This pipe takes cold R134a vapour from an evaporator to the condensing unit below it, in a drinks vending machine.

- Lower end: a level copper stub, 7.8 mm outside, pointing to the rear.
- Upper end: an equal stub pointing straight down. Its axis is 40 mm behind the lower stub's end, in the same upright plane.
- The upper stub ends 58.1 mm above the lower stub's axis.
- The joints must be gas-tight for the machine's life and overlap each stub by 10 mm.
- The condensing unit is bolted down before the pipe goes on. The evaporator is lowered into place after it, stub first.
- Pressure: up to 15 bar when the machine stands warm. The compressor shakes the lower end slightly.
- Made once per machine, 1,000 a year.

Copper brazes to the copper stubs and bends cold, so the pipe is one length of tube with one bend and no fitting to leak. A tube of 9.525 mm with a 0.8 mm wall has a bore of 7.925 mm. It slips over the stubs with about 0.05 mm all round, a gap that draws the filler in. The pipe is pushed forward onto the lower stub first, and the evaporator's stub then comes down into its upper end. With both stubs already fixed, a bent pipe could not go on.

Pressure hardly loads it: 1.5 x 3.96 / 0.8 = 7 MPa.

The centre line runs 50 mm level and 68.1 mm upright, which includes the 10 mm laps. The bend's radius is 24 mm, 2.5 times the diameter, so the tube bends without flattening much. It leaves straight ends of 26 and 44 mm. The laps therefore lie on straight, round tube, with at least 16 mm between each joint and the bend.

The model, in CadQuery:

```python
"""Suction pipe."""

import cadquery as cq

MID = 1.9
BOTTOM = 60
UNIT = cq.Vector(295, 530, BOTTOM + MID)
PIPE_Y, PIPE_TOP, PIPE_BEND, PIPE_WALL, PIPE_LAP = 770, 270, 24, 0.8, 10
SUCTION = (137, 140, 9.525)


def pipe_legs(z):
    """From the condensing unit's stub, back and up to the evaporator's."""
    return PIPE_Y - UNIT.y - 200 + PIPE_LAP, PIPE_TOP - UNIT.z - z


def make_pipe(x, z, d):
    """The origin is where the two stubs' axes cross, 40 mm behind the lower stub's end, with y to the rear and z up."""
    reach, rise = pipe_legs(z)
    path = (
        cq.Workplane("YZ")
        .moveTo(-reach, 0)
        .lineTo(-PIPE_BEND, 0)
        .tangentArcPoint((PIPE_BEND, PIPE_BEND))
        .lineTo(0, rise)
    )
    return (
        cq.Workplane("XZ", origin=(0, -reach, 0))
        .circle(d / 2)
        .circle(d / 2 - PIPE_WALL)
        .sweep(path)
    )


result = make_pipe(*SUCTION)
```
